Power electronics in a field robot's battery box are wired on the bench, then brought in as a set. This plate carries one set; there is one on each side of the battery, 100 a year in all.

- Four units, each with a foot 196 x 88 mm and two 4.5 mm holes 180 mm apart along its middle, held by M4 x 8 screws through ears 3.5 mm thick. Some units give off heat.
- The plate lies on the box's flat steel floor.
- Two M10 screws come up through the floor, 500 mm apart. No one can reach under the plate to hold anything.
- From the line through these screws, the box wall is 51 mm outward and the battery's holder 215 mm inward. The box is 620 mm long inside.
- It goes in through an end opening 848 x 262 mm.
- Vibration from field driving.

Four feet in two columns and two rows take 420 x 186 mm, with 28 mm between the columns for cables and 10 mm between the rows. The M10 screws are 500 mm apart, so a plate of 540 x 228 mm holds both units and screws. It reaches 19 mm outward of the screw line and 209 inward, inside both limits.

The screws arrive from below and are tightened blind. Two 14 mm holes therefore take self-clinching M10 nuts, pressed in before the units go on. They sit at the corners, clear of every foot.

The plate is 5 mm aluminium. It spreads the units' heat over the floor, and M4 holes tapped through it hold the 4.5 mm of screw left below the ears. The floor supports it, so two screws along one edge are enough.

The outline is laser-cut, then the two nut holes are drilled and eight holes tapped. One plate serves both sides when turned half round.

CAD program (FreeCAD, mm):

```python
"""Power plate, about its middle, its underside on z = 0. The line through the M10 screws lies at y = 95, and y points to the box wall."""

import FreeCAD as App
import Part
from FreeCAD import Vector

BOTH = (-1, 1)
STUB_Y = 395
BOX_BOLTS = [(250 * i, STUB_Y * j) for i in BOTH for j in BOTH]
CLINCH_HOLE = 14
PLATE_T = 5
UNIT_EARS = [(-90, 0), (90, 0)]
POWER_PLATE, POWER_PLATE_Y, POWER_SLOTS = (540, 228), 300, [(x, y) for y in (-62, 36) for x in (-112, 112)]


def holes_of(d, points):
    return [(d, x, y) for x, y in points]


def oblong(w, h, t, r):
    box = Part.makeBox(w, h, t, Vector(-w / 2, -h / 2, 0))
    corners = [e for e in box.Edges if e.BoundBox.ZLength > t / 2]
    return box.makeFillet(r, corners)


def ears(slots):
    return [(4, x + dx, y + dy) for x, y in slots for dx, dy in UNIT_EARS]


POWER_BOLTS = [(x, y - POWER_PLATE_Y) for x, y in BOX_BOLTS if y > 0]
t = PLATE_T
holes = ears(POWER_SLOTS) + holes_of(CLINCH_HOLE, POWER_BOLTS)

part = oblong(*POWER_PLATE, t, 6)
for d, x, y in holes:
    part = part.cut(Part.makeCylinder(d / 2, t + 2, Vector(x, y, -1)))

result = part
Part.show(result)
```
